A wheeled robot has its switches, charging socket and fuses at the tail, behind a window in a removable hatch. This part holds them and stays on the frame. Datum: middle of its rear face; x across, y up, z to the rear.

- Carry three units with a 22 mm thread, 30 mm heads and 42 mm depth, and a fuse block: body 99 × 19, flange 120 × 30, M3 screws 110 apart.
- All heads and flanges lie within the window, 264 × 40, centred on the datum.
- Join two painted-steel frame rails, 25 square with 3 mm corners. Their inner faces are at x = ±172.5, they span y = 0 to 25, and they end at z = -17.
- Batteries slide out underneath: nothing below y = -28.
- A hand presses with 100 N.
- Dry, indoors; 20 a year.

The rails are steel and the panel never has to come off, so it is S235 sheet, laser-cut, folded and welded between them. It is 345 long, the full gap.

A flat 2 mm strip would flex under a thumb, so both long edges fold forward into a channel 44 high and 36 deep. Even where the fuse opening takes 20 mm of the web, the two lips alone carry 100 N at mid-span with about 10 MPa (8.6 N m on 864 mm³). The depth also brings the lips 19 mm past the rails' ends. The upper one, at y = 20 to 22, lies on the flat of the rails' sides and gives the weld its length.

The three 22.5 holes stand 40 apart, which leaves 10 between heads. The fuse opening is 100 × 20, with M3 threads cut straight into the sheet. Everything spans 250 mm, inside the 264 window.

CAD program (CadQuery, mm):

```python
"""Service panel. Stays on the frame when the hatch comes off. z points to the rear."""

import cadquery as cq

TUBE = 25
RAIL_X = 185
CROSS_L = 2 * RAIL_X - TUBE
PANEL_H = 44
PANEL_LIP = 36
PANEL_T = 2
PANEL_HOLE, PANEL_UNITS = 22.5, (-110, -70, -30)  # 22.5: the standard hole for panel switches
FUSES_X, FUSES_CUT, FUSES_SCREWS = 65, (100, 20), 110


t = PANEL_T

# folded sheet: the inside radius is one thickness
inside = (
    cq.Workplane("XY", origin=(0, 0, -PANEL_LIP))
    .box(CROSS_L, PANEL_H - 2 * t, PANEL_LIP - t, centered=(True, True, False))
    .edges("|X and >Z")
    .fillet(t)
)
panel = (
    cq.Workplane("XY", origin=(0, 0, -PANEL_LIP))
    .box(CROSS_L, PANEL_H, PANEL_LIP, centered=(True, True, False))
    .edges("|X and >Z")
    .fillet(2 * t)
    .cut(inside)
)

units = cq.Workplane("XY").pushPoints([(x, 0) for x in PANEL_UNITS]).circle(PANEL_HOLE / 2).extrude(-t)
fuses = cq.Workplane("XY", origin=(FUSES_X, 0, 0)).rect(*FUSES_CUT).extrude(-t).edges("|Z").fillet(2)
screws = (
    cq.Workplane("XY", origin=(FUSES_X, 0, 0))
    .rarray(FUSES_SCREWS, 1, 2, 1)
    .circle(1.5)  # M3
    .extrude(-t)
)

result = panel.cut(units).cut(fuses).cut(screws)
```
